Clamping screw for a wire terminal in a 500 V switch. It pushes a loose plate onto the wire and pulls it back again. Distances are from the fixed clamping face, along the screw.

- Nut: M5 x 0.8 in brass, from 8.4 to 13.4 mm.
- Plate: 0.8 mm thick face; behind it a 1.3 mm gap, then a 0.8 mm leg with a keyhole, 4.2 mm hole and 3.4 mm slot.
- Jaw opening: 0 to 5.5 mm.
- Insulating cover: outer face at 17.5 mm, with a 5.4 mm hole for a flat screwdriver. The screw must stay at least 1 mm inside it at every opening, out of a finger's reach.
- It goes in from the outside, through the nut.
- 2 N·m tightening, about 2.4 kN of push.
- 300,000 a year.

With the jaw open at 5.5 mm, the plate's face leaves 11.2 mm to the cover's outer face. A screw 10 mm long stays 1.2 mm inside while it bears on that face. When it pulls the plate back, the button first takes up 0.2 mm of play in the gap, which leaves 1.0 mm: just enough as drawn, with nothing to spare for tolerances, so some screws would stand too far out. The threaded end must therefore be made 0.3 mm shorter. That leaves 1.3 mm, and still 3.1 mm of thread in the nut with the jaw 1 mm open. There is no room for a head, so the screw has none, and a slot 1 mm wide and 1.4 mm deep is cut into the threaded end.

The other end carries a 4 mm button on a 3.2 mm neck. The button is small enough to pass through the M5 nut, and hooks behind the plate's slot to pull it back. The neck is the weakest section: 2400 N over 8 mm² is about 300 MPa, so the steel is hardened to class 8.8. Zinc keeps off rust.

The short length has a price. With the jaw 1 mm open, 3.4 mm of thread is in the nut as drawn. The slotted end then lies 1.6 mm down inside the nut, whose bore is 4.1 mm, so the screwdriver's blade must be no wider than 4 mm.

At 300,000 a year the screw is cold headed, then thread and neck are rolled, which wastes hardly any metal.

CAD program (OpenSCAD, mm):

```openscad
// Terminal screw. z = 0 is its slotted outer end; the button, at z = -10, points to the clamping face.

$fn = 96;

CLAMP_D = 5;
CLAMP_L = 10;
NECK_D = 3.2;
NECK_L = 1.2;
BUTTON_D = 4;
BUTTON_L = 1.1;
DRIVE_W = 1;
DRIVE_H = 1.4;

// Round boss from height z0 up to z1.
module post(diameter, z0, z1) {
    translate([0, 0, z0])
        cylinder(d = diameter, h = z1 - z0);
}

difference() {
    union() {
        post(CLAMP_D, BUTTON_L + NECK_L - CLAMP_L, 0);
        post(NECK_D, -CLAMP_L, 0);
        post(BUTTON_D, -CLAMP_L, BUTTON_L - CLAMP_L);
    }
    cube([2 * CLAMP_D, DRIVE_W, 2 * DRIVE_H], center = true);
}
```
